- Closes the open end of a servo motor on a robot's wrist, in sawdust and damp.
- The motor's end is 113 mm square. Four hollows of 9 mm radius, centred at (±46, ±46) mm from the axis, run down its corners.
- Those hollows give a key access to the motor's M8 flange screws, so they must stay open.
- On one side the end is milled back to 54 mm from the axis, as a seat for the cable glands' plate. That plate's edge stops 1 mm below the end face.
- An O-ring of 94 mm bore and 3 mm cord lies in the end face, in a seat 2.3 mm deep and 100 mm across.
- Four M4 threads, 9 mm deep, at (±28, ±49) mm.
- Inside, the terminal block stops 3 mm below the end face.
- Taken off whenever the motor is unplugged.
- 300 a year.

Nothing here needs depth, so the lid is a flat blank, laser-cut from aluminium 5052-H32 sheet with its holes in the same cut. No bend or tool has to be paid for at this volume, and nothing on the inside can touch the terminals.

The outline repeats the motor's square with its four hollows; plain corners would cover the flange screws. At 112 mm it sits 0.5 mm inside the housing on three of its straight sides, so small errors in the casting don't leave an overhanging edge there. On the fourth it stands 2 mm out over the glands' seat, and clears their plate by 1 mm.

I use 4 mm sheet. An M4 × 10 screw then takes 6 mm of thread, which fits the 9 mm available. The flat underside squeezes the O-ring from 3 to 2.3 mm, and the 4.5 mm holes lie outside the ring, so the screws need no seals. The outer face has a round recess, 70 mm across and 0.8 mm deep, milled after cutting.

The model, in CadQuery:

```python
"""Wrist motor lid."""

import math
import cadquery as cq

CLEARANCE = {3: 3.4, 4: 4.5, 5: 5.5, 6: 6.6, 8: 9, 10: 11, 12: 13.5, 16: 17.5}
SMALL = dict(side=114, circle=130, flute=9, lid=4, ties=(49, 28), lid_screw=4)


def fluted(motor, side):
    """A motor's section: a square with a flute over each flange screw."""
    flute = motor["flute"]
    screw, edge = motor["circle"] / 2 / math.sqrt(2), 0.4 * flute
    flat = screw - flute - edge - 1
    centre = side / 2 - edge

    # The straight flank touches both the rounded edge and the flute
    across, along = screw - centre, screw - flat
    angle = math.atan2(along, across) - math.acos((edge + flute) / math.hypot(across, along))

    def on_edge(a):
        return (centre + edge * math.cos(a), flat + edge * math.sin(a))

    def on_flute(a):
        return (screw - flute * math.cos(a), screw - flute * math.sin(a))

    half = [on_edge(0), on_edge(angle / 2), on_edge(angle), on_flute(angle)]
    corner = [*half, on_flute(math.pi / 4), *((y, x) for x, y in reversed(half))]

    section = cq.Workplane("XY").moveTo(side / 2, -flat)
    for _ in range(4):
        section = (
            section.lineTo(*corner[0])
            .threePointArc(corner[1], corner[2])
            .lineTo(*corner[3])
            .threePointArc(corner[4], corner[5])
            .lineTo(*corner[6])
            .threePointArc(corner[7], corner[8])
        )
        corner = [(-y, x) for x, y in corner]
    return section.close()


motor = SMALL
lid = motor["lid"]
tie_y, tie_x = motor["ties"]

blank = fluted(motor, motor["side"] - 2).extrude(lid)
ties = (
    cq.Workplane("XY")
    .rarray(2 * tie_x, 2 * tie_y, 2, 2)
    .circle(CLEARANCE[motor["lid_screw"]] / 2)
    .extrude(lid)
)
# round panel
panel = cq.Workplane("XY", origin=(0, 0, lid)).circle(70 / 2).extrude(-0.8)

result = blank.cut(ties).cut(panel)
```
